This plate is the lower arm of a robot fish's tail link, which grips the joint ahead like a fork. Ten a year. Distances are from the joint axis, forward positive; heights are from the belly.

- Its upper face lies at 31. The link's spine stands on it from -39 to -69, and reaches down to 30.
- A pivot housing, 18 across, drops 4.5 into it on the axis and seals there on an O-ring. Its flange has two M3 holes 12.5 from the axis, on a line turned 40° from the fish's length, front end to the left.
- Servo leads come down the spine at -51 in a 10 mm hole, and must rise again on the axis.
- A screwed cover lies 16 to the right. Its holes: M3 at -23, height 23; M4 at -60 and 6, height 22.
- A cemented sheet closes the left side, 18 from the middle.

The pivot takes 20 N sideways. Water presses with 0.03 MPa, and the link should weigh about what it displaces.

One cavity can serve both the leads and the buoyancy. I mill the plate from acrylic, 85 x 34 x 16, and cut a channel 71.5 long and 9 high from the left side, 20.5 deep. It holds about 13 ml of air, and the back sheet closes it. Two 10 mm holes join it to the spine and to the pivot.

The pivot seat is 18 across and 5 deep, with a chamfer that leads the O-ring in. Both flange screws miss the channel: one lies ahead of its end, the other to its right.

The cover's screw holes are wet, so they are blind. The M4 holes, with the tap's run-out, end 10.6 deep, and the front one leaves about 1.9 mm of acrylic to the leads' hole. That depth has to be held in the jig.

A 1 mm step under the spine locates the parts for bonding.

The part in OpenSCAD (millimetres):

```openscad
// Lower plate.

$fn = 96;
eps = 0.01;

STEP = 1;  // depth of the steps that locate bonded pieces
PITCH = [[3, 0.5], [4, 0.7]];
RUN_OUT = 2;  // pitches of drilled hole under a blind thread
RING_LEAD = 0.5;  // chamfer of a bore that an O-ring is pushed into
RING_SLOPE = 30;
PLATE_T = 16;
FORK_LOW = 31;
PLATE_FRONT = 16;
SPINE_FRONT = -39;
SPINE_REAR = -69;
FRAME_NEAR = -16;  // the faces for the screwed cover and for the cemented back
FRAME_FAR = 18;
FLOAT_R = 4.4;
LOWER_FLOATS = [[[-66, 17.5, 5.5, 26.5], -2.5]];  // the leads run in it
LOWER_SCREWS = [[-23, 23]];
KEEL_SCREWS = [[-60, 22], [6, 22]];  // M4
TAP_DEPTH = [[3, 7], [4, 9.2]];
WIRE_X = -51;  // where the leads drop through the spine, and run forward
WIRE_D = 10;
WIRE_Z = 22;
PIVOT_D = 18;
PIVOT_SEAT = 5;
OVAL_REACH = 12.5;
OVAL_TURN = 40;
SIDES = [-1, 1];

// Rotations that point a cutter's z along +y and along -z
PY = [-90, 0, 0];
NZ = [180, 0, 0];

OVAL_SCREWS = [for (s = SIDES) s * OVAL_REACH * [cos(OVAL_TURN), sin(OVAL_TURN)]];

function on_side(places, y) = [for (p = places) [p[0], y, p[1]]];

// Holes from these points along way.
module drilled(places, way, d, depth) {
    for (at = places)
        translate(at) rotate(way) translate([0, 0, -eps])
            cylinder(d = d, h = depth + eps);
}

// A bore with a chamfer that leads an O-ring in.
module ring_bore(at, way, d, depth) {
    drilled([at], way, d, depth);
    translate(at) rotate(way) translate([0, 0, -eps])
        cylinder(r1 = d / 2 + RING_LEAD + eps * tan(RING_SLOPE), r2 = d / 2,
                 h = RING_LEAD / tan(RING_SLOPE) + eps);
}

// Blind threads, with the tap drill's run-out under them.
module tapped(places, way, size, depth) {
    pitch = lookup(size, PITCH);
    drilled(places, way, size, depth);
    drilled(places, way, size - pitch, depth + RUN_OUT * pitch);
}

module window(x0, y0, x1, y1, r) {
    offset(r = r)
        translate([x0 + r, y0 + r])
            square([x1 - x0 - 2 * r, y1 - y0 - 2 * r]);
}

module cover_threads(places, size) {
    tapped(on_side(places, FRAME_NEAR), PY, size, lookup(size, TAP_DEPTH));
}

module floats(chambers) {
    for (chamber = chambers) {
        c = chamber[0];
        floor_y = chamber[1];
        translate([0, FRAME_FAR + eps, 0]) rotate([90, 0, 0])
            linear_extrude(height = FRAME_FAR + eps - floor_y)
                window(c[0], c[1], c[2], c[3], FLOAT_R);
    }
}

difference() {
    translate([SPINE_REAR, FRAME_NEAR, FORK_LOW - PLATE_T])
        cube([PLATE_FRONT - SPINE_REAR, FRAME_FAR - FRAME_NEAR, PLATE_T]);
    translate([SPINE_REAR - eps, FRAME_NEAR - eps, FORK_LOW - STEP])
        cube([SPINE_FRONT - SPINE_REAR + eps, FRAME_FAR - FRAME_NEAR + 2 * eps, STEP + eps]);
    floats(LOWER_FLOATS);
    ring_bore([0, 0, FORK_LOW], NZ, PIVOT_D, PIVOT_SEAT);
    tapped([for (at = OVAL_SCREWS) [at[0], at[1], FORK_LOW]], NZ, 3, lookup(3, TAP_DEPTH));
    drilled([[0, 0, FORK_LOW], [WIRE_X, 0, FORK_LOW]], NZ, WIRE_D, FORK_LOW - WIRE_Z);
    cover_threads(LOWER_SCREWS, 3);
    cover_threads(KEEL_SCREWS, 4);
}
```
